A delivery robot's base has a sensor slot across its front, and this piece closes the base above that slot, where chairs and shoes knock it as the 108 kg robot passes at 0.3 m/s. Measured from the floor under the drive axle, it sits round a 1.5 mm slot roof whose underside is 212 high and whose edge is 497 wide, bowed to 898.5 radius with 43.5 corners and its nose 478.5 ahead; it meets the lower skirt at 212 high from 388 ahead back to the axle, and a rear skirt that starts 0.5 behind the axle. The deck above has its top at 317 and side flanges 248.5 out, with M5 threads 90 and 340 ahead at 295 high; 100 are needed a year.

The job is a smooth bowed wall between the slot and the deck. A strip of 1.5 mm aluminium does it: laser cut flat, then rolled to the 900 mm bow and the two 45 mm corners. At this volume a press tool isn't worth making.

The strip is 105 high, from the slot's top at 212 to the deck's at 317. Its inside follows the slot roof, so the roof can be welded along the lower edge and backs it where the slot leaves it unsupported. The sides run back to 0.5 mm short of the axle, which leaves a 1 mm joint to the rear skirt.

Two 6 mm holes a side take the M5 screws. They are wider than usual clearance because a rolled strip never lands exactly. The cut edges are broken 0.25 for hands and for the coating.

CAD program (build123d, mm):

```python
"""Upper front skirt. Welded to the lower one behind the slot, and ground flush.
z = 0 is the lower skirt's bottom edge, 30 over the floor; y = 0 is the axle's plane, and ahead is -y."""

import math
from build123d import *

SIDES = (1, -1)  # left, right
CLEAR = {3: 3.4, 4: 4.5, 5: 5.5, 6: 6.6, 8: 9}  # clearance holes, ISO 273 medium
EDGE_BREAK = 0.25  # pieces that hands meet, and that are too large to tumble, have their cut edges brushed to this at the bench
SQUARE_HOLE = 10  # holes under this size keep their square edge, for screw heads and clinch nuts
HALF_W = 250
HALF_L = 480  # the rear end repeats the front
BOW_R = 900
BOW_ANGLE = 13.5
CORNER_R = 45
SHEET_T = 1.5  # skirts, bands, drawers, hood and back panel
SKIRT_Z = 30
DECK_Z = 317
SKIRT_GAP = 0.5  # each skirt ends this far from the axle's plane
SKIRT_SCREW_Y = (90, 340)
SKIRT_SCREW_IN = 22  # from the skirt's lower and upper edge
SLOT_Z = (170, 212)


def rounded(path, radii):
    """Edges of a polyline whose corners are rounded."""
    edges, at = [], path[0]
    for before, corner, after, r in zip(path, path[1:], path[2:], radii):
        a, b = (corner - before).normalized(), (after - corner).normalized()
        back = r * math.tan(math.radians(a.get_angle(b)) / 2)
        edges += [Edge.make_line(at, corner - a * back), Edge.make_tangent_arc(corner - a * back, a, corner + b * back)]
        at = corner + b * back
    return [*edges, Edge.make_line(at, path[-1])]


def folded(points, t, r):
    """Section of a bent sheet. points: corners of its middle line; r: the inside radius, or one for each bend."""
    radii = r if isinstance(r, tuple) else (r,) * (len(points) - 2)
    path = [Vector(p) for p in points]
    lefts = [Vector(0, 0, 1).cross(b - a).normalized() for a, b in zip(path, path[1:])]
    corners = list(zip(lefts, lefts[1:]))
    mitres = [lefts[0], *((a + b) / (1 + a.dot(b)) for a, b in corners), lefts[-1]]
    with BuildSketch(mode=Mode.PRIVATE) as section:
        with BuildLine():
            for side in SIDES:
                add(rounded([p + m * side * t / 2 for p, m in zip(path, mitres)], [v if side * a.cross(b).Z > 0 else v + t for v, (a, b) in zip(radii, corners)]))
            for end in (0, -1):
                Line(path[end] - mitres[end] * t / 2, path[end] + mitres[end] * t / 2)
        make_face()
    return section.sketch


def cut_edges(sheet, t):
    """The edges that the laser leaves on both sides of a sheet of thickness t, but those of small holes."""
    sides = [face for face in sheet.faces() if 2 * face.area > t * sum(edge.length for edge in face.edges())]
    edges = [edge for face in sides for edge in face.edges()]
    return [edge for edge in edges if edges.count(edge) == 1 and not (edge.is_closed and edge.length < math.pi * SQUARE_HOLE)]


def bow(inset, to_y):
    """Corners of the bowed front, inset from the skirt's outside, with its sides running back to to_y."""
    angle = math.radians(BOW_ANGLE)
    x, tip = HALF_W - inset, BOW_R - HALF_L - (BOW_R - inset) / math.cos(angle)
    corner = tip + x * math.tan(angle)
    return [(-x, to_y), (-x, corner), (0, tip), (x, corner), (x, to_y)]


def bow_radii(inset):
    return CORNER_R - inset, BOW_R - inset, CORNER_R - inset


def bow_strip(to_y):
    return folded(bow(SHEET_T / 2, to_y), SHEET_T, bow_radii(SHEET_T))


def holes(places, d):
    """Round holes as a sketch."""
    with BuildSketch(mode=Mode.PRIVATE) as pattern:
        with Locations(*places):
            Circle(d / 2)
    return pattern.sketch


def skirt():
    height = DECK_Z - SKIRT_Z
    with BuildPart() as half:
        with BuildSketch():
            add(bow_strip(-SKIRT_GAP))
        extrude(amount=height)
        with BuildSketch(Plane.YZ):
            add(holes([(-y, z) for y in SKIRT_SCREW_Y for z in (SKIRT_SCREW_IN, height - SKIRT_SCREW_IN)], CLEAR[5] + 0.5))
        extrude(amount=HALF_W, both=True, mode=Mode.SUBTRACT)
    return half.part


brushed = True

with BuildPart() as front:
    add(skirt())
    split(bisect_by=Plane.XY.offset(SLOT_Z[1] - SKIRT_Z))
    if brushed:
        chamfer(cut_edges(front, SHEET_T), EDGE_BREAK)

result = front.part
```
